- The turning output of a welding robot's wrist; the torch's mount bolts to it.
- Datum: tool face and twist axis. Distances run back into the wrist.
- Inside stands a fixed cable tube, 39.4 mm across, from 30 mm back.
- Wrist cap: front at 8 mm. Lip seal for a 56 mm shaft, 9 to 15 mm.
- Crossed roller bearing, 50 mm bore, 18 to 31 mm.
- Gear, 50 mm bore, 31 to 43 mm, with a 3 mm key 10 mm long, centred at 36.5 mm.
- Ring nut M48 × 1.5, 43 to 52 mm; it clamps gear and bearing. A fixed wall follows at 55.4 mm.
- Torch mount, on an insulating disc 8 mm thick: 40 mm spigot 3 mm long, four M4 screws on a 62 mm circle at 45°, one 4 mm dowel on that circle at 0°.
- Load: 10 kg, 100 mm in front of the face; 22 N m peak torque.
- 200 a year.

The cable tube decides the bore: 40 mm leaves 0.3 mm all round. With a 50 mm bearing outside, only a thin sleeve remains, so I take C45 steel, turned from hollow bar and blackened.

The seats step down from the front, so seal, bearing, gear and nut go on from behind. The 56 mm neck is the seal's track and ends in the shoulder that the bearing is clamped against. The bearing's seat has a light press of 0.01 mm.

The sleeve's thinnest wall is 2.8 mm, in the thread's relief. It lies behind the gear's key, so neither the tool's load nor the drive's torque passes through it, only the nut's clamping force. Under the key, 3.2 mm of wall remain.

The front disc is 74 mm across and 7 mm thick, enough for ten turns of M4. A 4 mm hole in its rim serves to set the axis to zero; it is 5 mm deep and leaves 1.5 mm of the disc on either side, clear of the screws and the dowel.

The model, in FreeCAD:

```python
"""Tool flange. The origin is the wrist's centre, on the twist axis: the tool face lies at z = -130, and the wrist is toward +z."""

import math
import FreeCAD as App
import Part
from FreeCAD import Vector


def ring_of(count, pcd, start=0.0, at=(0, 0)):
    """Places on a bolt circle."""
    return [polar(pcd / 2, start + 360 * k / count, at) for k in range(count)]


def polar(r, angle, at=(0, 0)):
    return at[0] + r * math.cos(math.radians(angle)), at[1] + r * math.sin(math.radians(angle))


FLANGE_OUT = 130
FIT, LEAD = 0.03, 0.5  # a pilot's clearance, taken off the shaft; the lead-in of seats and spigots
LIGHT_PRESS = 0.01  # the interference of a bearing ring in its seat
KEY = 3
KEY_SUNK = 1.8
ZERO_PIN = 4
ZERO_DEPTH = 5
RING_END = -112
HUB_END = -75
TORCH_SCREWS = ring_of(4, 62, 45)  # hollow tool flange: 40 bore, 4 x M4 and a press-fit hole for a 4 pin on 62
TORCH_DOWELS, TORCH_DOWEL = [polar(31, 0), polar(31, 180)], (4, 8)  # flange to insulator, and insulator to mount; neither goes through the insulator
NUT_M = 48
RELIEF = (22.8, -87.5, -84.5)
TOOL_FLANGE = [(20, -FLANGE_OUT, -LEAD), (37, -FLANGE_OUT, -LEAD), (37, -123), (28, -123), (28, RING_END, -1), (25 + LIGHT_PRESS / 2, RING_END), (25 + LIGHT_PRESS / 2, -99), (25 - FIT / 2, -98),
               (25 - FIT / 2, RELIEF[1], -0.3), (RELIEF[0], RELIEF[1]), (RELIEF[0], RELIEF[2]), (NUT_M / 2, RELIEF[2]), (NUT_M / 2, HUB_END, -1), (20, HUB_END, -1)]
FLANGE_KEY = (25, -93.5, 10)


def corners(profile):
    """A turned profile with its chamfers drawn: a negative third number chamfers that corner."""
    out = []
    for before, p, after in zip(profile[-1:] + profile[:-1], profile, profile[1:] + profile[:1]):
        chamfered = len(p) > 2 and p[2] < 0
        out += [tuple(v - p[2] * (w - v) / math.dist(p[:2], q[:2]) for v, w in zip(p[:2], q)) for q in (before, after)] if chamfered else [p]
    return out


def turned(profile):
    """A revolve of (radius, height) corners."""
    points = [Vector(r, 0, h) for r, h in corners(profile)]
    face = Part.Face(Part.makePolygon(points + points[:1]))
    return face.revolve(Vector(0, 0, 0), Vector(0, 0, 1), 360)


def rod(at, d, start, end):
    return Part.makeCylinder(d / 2, end - start, Vector(*at, start))


def holes(places, d, start, end):
    return [rod(p, d, start, end) for p in places]


def keyseat(r, z, long):
    """The seat of a round-ended key, on +x."""
    x, half, travel = r - KEY_SUNK, KEY / 2, (long - KEY) / 2
    low, high = z - travel, z + travel
    wire = Part.Wire([
        Part.LineSegment(Vector(x, half, low), Vector(x, half, high)).toShape(),
        Part.Arc(Vector(x, half, high), Vector(x, 0, high + half), Vector(x, -half, high)).toShape(),
        Part.LineSegment(Vector(x, -half, high), Vector(x, -half, low)).toShape(),
        Part.Arc(Vector(x, -half, low), Vector(x, 0, low - half), Vector(x, half, low)).toShape(),
    ])
    return Part.Face(wire).extrude(Vector(KEY + KEY_SUNK, 0, 0))


zero_hole = Part.makeCylinder(ZERO_PIN / 2, ZERO_DEPTH + 2, Vector(0, 37 - ZERO_DEPTH, -126.5), Vector(0, 1, 0))

result = turned(TOOL_FLANGE).cut([
    keyseat(*FLANGE_KEY),
    *holes(TORCH_SCREWS, 4, -140, -120),
    rod(TORCH_DOWELS[0], TORCH_DOWEL[0] - LIGHT_PRESS, -140, -120),
    zero_hole,
])
Part.show(result)
```
